The front roof cover of a mower lies between two parallel beams, inner faces 536 mm apart with nut heads 1.5 mm proud, and is held by M6 screws on each side at the datum and 178 mm behind it, 15 mm below the beams' top. A flat closing plate is welded across its front end, 73 mm ahead of the datum, and the next roof panel starts 235 mm behind it. An air-cooled engine's cowl comes up below from about 115 mm behind the datum and must stay open to the air above; the cover sees rain, branches and engine vibration, and 400 are needed a year.

A flat sheet over half a metre wide would drum and dent. Folding it into a raised section, 50 mm high with sloping sides, makes 1.5 mm DC01 stiff enough without ribs. Four straight bends on the press brake do it, and no special tool is needed.

The sides end in upright flanges 533 mm apart, which just fit between the nut heads. They hang 28 mm down, so the 6.6 mm screw holes, 15 mm down, have almost 10 mm of sheet below them. The screws go in from inside and leave the outside smooth.

The cover is 300 mm long and ends 8 mm before the next panel. A curved opening, 348 mm wide at the rear edge, reaches forward to 109 mm behind the datum. It uncovers the engine's cowl for cooling air. A small chevron vent is cut ahead of it.

The closing plate is welded in before powder coating, and ties the front of the section together.

The model, in CadQuery:

```python
"""Hood. X points to the rear and Z up; X = 0 lies 370 mm behind the datum, Y = 0 midway between the beams, and Z = 0 level with their top."""

import math
from math import atan2, cos, degrees, radians, sin
import cadquery as cq

SKIN = 1.5
POST = 30
M6_HOLE = 6.6
RIVET_NUT_HEAD = 1.5
BODY_Y = 298  # outer faces of the beams
COVER_Y = BODY_Y - POST - RIVET_NUT_HEAD  # outer faces of the roof panels' flanges
COVER_LIP = 28
HOOD_U, HOOD_H, HOOD_TOP_Y = (-443, -143), 50, 180
HOOD_NOTCH_U, HOOD_NOTCH_Y, HOOD_VENT_U = -261, 174, -348
HOOD_SCREWS = (-370, -192)


def turned(point, angle, origin=(0, 0)):
    """A point of the x-z plane, turned from x toward z and set off from origin."""
    a = radians(angle)
    return origin[0] + point[0] * cos(a) - point[1] * sin(a), origin[1] + point[0] * sin(a) + point[1] * cos(a)


def beside(points, by):
    """The polyline that runs parallel to points, on their left."""
    ways = [atan2(b[1] - a[1], b[0] - a[0]) for a, b in zip(points, points[1:])]
    turns = [(a, (b - a + math.pi) % math.tau - math.pi) for a, b in zip(ways[:1] + ways, ways + ways[-1:])]
    return [turned((0, by / cos(turn / 2)), degrees(way + turn / 2), point) for point, (way, turn) in zip(points, turns)]


def hood_section():
    half = [(COVER_Y - SKIN / 2, -COVER_LIP), (COVER_Y - SKIN / 2, -1), (HOOD_TOP_Y, HOOD_H - SKIN / 2)]
    return half + [(-y, n) for y, n in half[::-1]]


def hood_block(by, radius):
    """The full block under the hood's section, set off by the given distance, with rounded bends."""
    return (
        cq.Workplane("YZ", origin=(front, 0, 0))
        .polyline(beside(hood_section(), by))
        .close()
        .extrude(rear - front)
        .edges("|X and (not <Z)")
        .fillet(radius)
    )


def drill_flanges(places, plane="XZ"):
    """The screw holes through both flanges of a roof panel."""
    return cq.Workplane(plane).pushPoints(places).circle(M6_HOLE / 2).extrude(BODY_Y, both=True)


front, rear = HOOD_U
hood = hood_block(-SKIN / 2, 2 * SKIN).cut(hood_block(SKIN / 2, SKIN))

openings = (
    cq.Workplane("XY", origin=(0, 0, HOOD_H))
    # the opening over the engine
    .moveTo(rear, -HOOD_NOTCH_Y)
    .threePointArc((HOOD_NOTCH_U, 0), (rear, HOOD_NOTCH_Y))
    .close()
    # a small chevron vent
    .center(HOOD_VENT_U, 0)
    .polyline([(14, -34), (14, -18), (0, 0), (14, 18), (14, 34), (-16, 8), (-16, -8)])
    .close()
    .center(17, 0)
    .polygon(4, 2 * 8)
    .extrude(-SKIN)
)

result = hood.cut(openings).cut(drill_flanges([(u, -POST / 2) for u in HOOD_SCREWS]))
```
